- Carries the upper motor of a drone's rotor pair over the open pocket of an arm-end fitting.
- Datum: motor axis at the fitting's top face; x points outward along the arm. The plate's top lies level with that face.
- Motor: 36 mm base, four M3 threads on a 19 mm circle at 45° to x, 5 mm deep. M3 x 8 screws come from below. The head on the shaft's end, 8 mm wide, stops 0.6 mm above the seat and must stay clear.
- Fitting: three M3 through-bolts at (26.5, ±14) and (-45, 0). The pocket is up to 29 mm wide under the motor, and 12 mm deep from the top face.
- Room: the fitting's outside is x -52 to 32, y ±19.5. The plate lies in a recess in its top, 3 mm deep and cut to the plate's outline with 0.1 mm play: x -51.1 to 30.5, y ±18.
- Load: 55 N upward and 1.2 N m about the axis, with constant vibration.
- 240 a year, outdoors.

Four small screw heads bear on this plate under vibration. Laminate would creep beneath them and let the motor loosen, so it is 7075 aluminium, black anodised against weather.

Screw length settles the thickness. An M3 x 8 screw through 3 mm leaves 5 mm in the motor, the full depth of its thread. That is strong enough: thrust lifts the plate off the fitting, so only the bolts hold it, 71.5 mm apart along x. There 55 N on the motor's axis bends the 28 mm of width left beside the eye with 0.92 N m, about 22 MPa.

The outline is widest under the motor, 35.8 mm, and tapers to a tail that reaches the inner bolt at x = -45. The outer end is notched between its two bolts. An 8 mm eye lies under the shaft's end.

Everything is a through feature, so the plate is drilled and profiled from one side and then faced to thickness.

The part in build123d (millimetres):

```python
"""Motor plate. z = 0 is its underside, 3 mm below the fitting's top face."""

import math
from build123d import *

CLEAR = {2: 2.4, 3: 3.4, 4: 4.5}  # ISO 273 medium clearance holes
PAD_HALF = 19.5
PAD_END = 32
TIP_BOLTS = [(26.5, 14), (26.5, -14), (-45, 0)]
MOTOR_PLATE_T = 3
MOTOR_PLATE_END = -51
MOTOR_PCD, MOTOR_EYE = 19, 8
MOTOR_HOLES = [(MOTOR_PCD / 2 * math.cos(math.radians(a)), MOTOR_PCD / 2 * math.sin(math.radians(a))) for a in range(45, 360, 90)]


def rounded(corners):
    """A face through corners (x, y) or (x, y, radius)."""
    with BuildSketch() as face:
        Polygon(*[c[:2] for c in corners], align=None)
        for x, y, radius in (c for c in corners if len(c) > 2):
            fillet(face.vertices().sort_by_distance((x, y, 0))[0], radius)
    return face.sketch


def about_x(half):
    return half + [(c[0], -c[1], *c[2:]) for c in reversed(half)]


def drilled(outline, openings, holes):
    """A plate's face: its outline less openings and (x, y, diameter) holes."""
    with BuildSketch() as face:
        add(outline)
        for opening in openings:
            add(opening, mode=Mode.SUBTRACT)
        for x, y, d in holes:
            with Locations((x, y)):
                Circle(d / 2, mode=Mode.SUBTRACT)
    return face.sketch


def motor_plate_outline(play=0):
    edge = PAD_HALF - 1.6 + play
    return rounded(about_x([(MOTOR_PLATE_END - play, -8.5 - play, 5), (-14, -edge, 38), (PAD_END - 1.6 + play, -edge, 3.4 + play), (PAD_END - 1.6 + play, -10 + play, 3.4 + play),
                            (23 + play, -5.5 + play, 6)]))


with BuildPart() as plate:
    extrude(drilled(motor_plate_outline(), [], [(0, 0, MOTOR_EYE)] + [(x, y, CLEAR[3]) for x, y in MOTOR_HOLES + TIP_BOLTS]), amount=MOTOR_PLATE_T)

result = plate.part
```
